- Hand lever on a cart's push handle; squeezing it pulls a cable that lowers a lift table.
- Datum: its pivot, a 6 mm pin, 48 mm from the axis of the 25 mm handle tube. A second fixed 6 mm pin sits 14 mm above the pivot.
- The cable runs parallel to the tube, 20 mm from the pivot on the tube's side, and ends in a swivel nipple with a 6 mm shank for 6 mm of material.
- A fixed bracket foot lies 29 to 32 mm below the pivot; its edge is 7 mm from the pivot towards the tube.
- Pull needed: at least 8 mm, at about 120 N before cable friction. Squeeze: 100 N at most.
- Must survive a 300 N grab. Bare hands, outdoors.
- 1,500 a year.

The cable's place gives a 20 mm arm, so 8 mm of pull needs about 24° of swing. With the fingers 50 mm from the pivot, 120 N in the cable takes 120 x 20 / 50 = 48 N, which leaves room for friction in the sheath.

The lever is flat, so it is laser-cut from 6 mm S235, its pin holes reamed, and zinc plated. A 300 N grab at 50 mm bends it to only about 50 MPa beside the pivot.

Both stops are cut into the outline. A curved slot, 6.5 mm wide at 14 mm radius, runs over the second pin and sets the rest position. The back edge is angled so that after 24° it lies flat on the bracket's foot, which takes a hard squeeze instead of the cable. The grip reaches about 85 mm from the pivot. Outside corners are rounded to 5 mm for the hand. Bare fingers press on the long edges of the grip, which the laser leaves square, so the whole outline is rounded to 1 mm on both faces before plating. The back keeps a flat 4 mm wide to meet the foot.

CAD program (FreeCAD, mm):

```python
"""Lever. At rest its slot meets the upper pin; squeezed, its back lies on the foot of the mount."""

import math

import FreeCAD as App
import Part
from FreeCAD import Vector

FLOAT = 0.5
LOOSE = 0.5
PLATE_T = 6
LEVER_ARM = 20
LEVER_SWING = 24
LEVER_STOP = 14
MOUNT_T = 3
MOUNT_FOOT_W = 26
LEVER_PIN = (6, MOUNT_T + PLATE_T + 2 * FLOAT)


def polar(r, angle):
    a = math.radians(angle)
    return Vector(r * math.cos(a), r * math.sin(a), 0)


def turned(x, y, angle):
    """The point turned about the origin."""
    c, s, _ = polar(1, angle)
    return (x * c - y * s, x * s + y * c)


def upright(edge):
    a, b = edge.Vertexes
    return abs(a.Z - b.Z) > 0.01


back = [turned(MOUNT_FOOT_W / 2 - LEVER_ARM, y, LEVER_SWING) for y in (-10, -85)]

# the slot runs along an arc about the lever's pivot
start, end = 91.2, 91.2 + LEVER_SWING + 2
middle = (start + end) / 2
slot_r = (LEVER_PIN[0] + LOOSE) / 2
inner = LEVER_STOP - slot_r
outer = LEVER_STOP + slot_r
end_tip = polar(LEVER_STOP, end) + polar(slot_r, end + 90)
start_tip = polar(LEVER_STOP, start) + polar(slot_r, start - 90)
arcs = [
    Part.Arc(polar(outer, start), polar(outer, middle), polar(outer, end)),
    Part.Arc(polar(outer, end), end_tip, polar(inner, end)),
    Part.Arc(polar(inner, end), polar(inner, middle), polar(inner, start)),
    Part.Arc(polar(inner, start), start_tip, polar(outer, start)),
]
swing = Part.Face(Part.Wire([arc.toShape() for arc in arcs])).extrude(Vector(0, 0, 2 * PLATE_T))
swing.translate(Vector(0, 0, -PLATE_T))

outline = [(-LEVER_ARM - 8, -7), *back, (41, -75), (12, -4), (9, 22), (-12, 22), (-LEVER_ARM - 8, 6)]
points = [Vector(x, y, -PLATE_T / 2) for x, y in outline]
lever = Part.Face(Part.makePolygon(points + points[:1])).extrude(Vector(0, 0, PLATE_T))
lever = lever.makeFillet(5, [e for e in lever.Edges if upright(e)])
lever = lever.makeFillet(1, [e for e in lever.Edges if not upright(e)])  # bare fingers press on these edges

pins = [
    Part.makeCylinder(LEVER_PIN[0] / 2, 2 * PLATE_T, Vector(x, 0, -PLATE_T))
    for x in (0, -LEVER_ARM)
]
lever = lever.cut(pins).cut(swing)

result = lever
Part.show(result)
```
